All devices in a cart's control box sit on one carrier, wired on the bench and then put in through the box's mouth.

Positions in mm from the box's middle, x across, y up:
- four M6 standoffs, 12 high: x ±265, y 83 and -125;
- top-hat rails, M5: x -31 and 135 at y 42; x -116 and 254 at y -62;
- motor controller, M5: x -245 and -145, y 43 and -123;
- contactor, M5: x -123 and -57, y 42;
- circuit board on press-in M3 standoffs for 4.2 holes: x 160 and 260, y 70 and 10.

The mouth is 570 wide and begins at y -138. Cable glands in the back wall reach down to y 109 and must stay reachable. The devices weigh about 5 kg, and the cart jolts over rail joints. 50 a year.

Once the carrier is in the box nobody can reach behind it, so every device must screw in from the front. The plate is therefore 5 mm S235 with tapped M5 holes, six turns of thread each, and no nuts. Thinner sheet would need inserts at all ten of these points.

It measures 560 x 230 mm and passes the mouth with 5 mm at each side. Its top edge ends at y = 94 mm, below the glands, so their caps can be turned with the plate in place.

Four 6.6 mm holes near the corners meet the standoffs with some play. The four 4.2 mm holes take the board's press-in standoffs. The outline and the 6.6 mm holes are laser-cut, and the other holes are drilled in a jig. Zinc plating keeps the surface bare of paint, which helps earthing.

CAD program (CadQuery, mm):

```python
"""Mounting plate."""

import cadquery as cq

PLATE = (560, 230)
PLATE_T = 5
PLATE_PITCH = (530, 208)
PLATE_DROP = 21
DIN_RAILS = {"Terminal rail": (52, 42, 196), "Device rail": (69, -62, 400)}  # top-hat rail 35 x 7.5, EN 60715: middle and length
CONTROLLER_AT = (-195, -40)
CONTROLLER_PITCH = (100, 166)
CONTACTOR_AT, CONTACTOR_PITCH = (-90, 42), 66
BOARD_AT = (210, 40)
BOARD_PITCH = (100, 60)
CLEAR = {3: 3.4, 4: 4.5, 5: 5.5, 6: 6.6, 8: 9, 10: 11, 12: 13.5, 16: 17.5, 20: 22}  # ISO 273 medium
SIGNS = (1, -1)


def corners(across, along):
    """The four points of a rectangular hole pattern."""
    return [(sx * across / 2, sy * along / 2) for sx in SIGNS for sy in SIGNS]


STANDOFF_D = {3: 4.2, 6: 8.7}
PLATE_POINTS = [(x, y - PLATE_DROP) for x, y in corners(*PLATE_PITCH)]


def about(middle, points):
    return [(middle[0] + x, middle[1] + y) for x, y in points]


def din_holes(length):
    return [(s * (length / 2 - 15), 0) for s in SIGNS]


DIN_POINTS = [p for x, y, length in DIN_RAILS.values() for p in about((x, y), din_holes(length))]
UNIT_POINTS = about(CONTROLLER_AT, corners(*CONTROLLER_PITCH)) + about(CONTACTOR_AT, [(s * CONTACTOR_PITCH / 2, 0) for s in SIGNS])
BOARD_POINTS = about(BOARD_AT, corners(*BOARD_PITCH))

result = (
    cq.Workplane("XY")
    .center(0, -PLATE_DROP)
    .rect(*PLATE)
    .extrude(PLATE_T)
    .edges("|Z")
    .fillet(5)
    .faces(">Z")
    .workplane(origin=(0, 0, PLATE_T))
    .pushPoints(PLATE_POINTS)
    .hole(CLEAR[6])
    .pushPoints(DIN_POINTS + UNIT_POINTS)
    .hole(5)  # M5
    .pushPoints(BOARD_POINTS)
    .hole(STANDOFF_D[3])
)
```
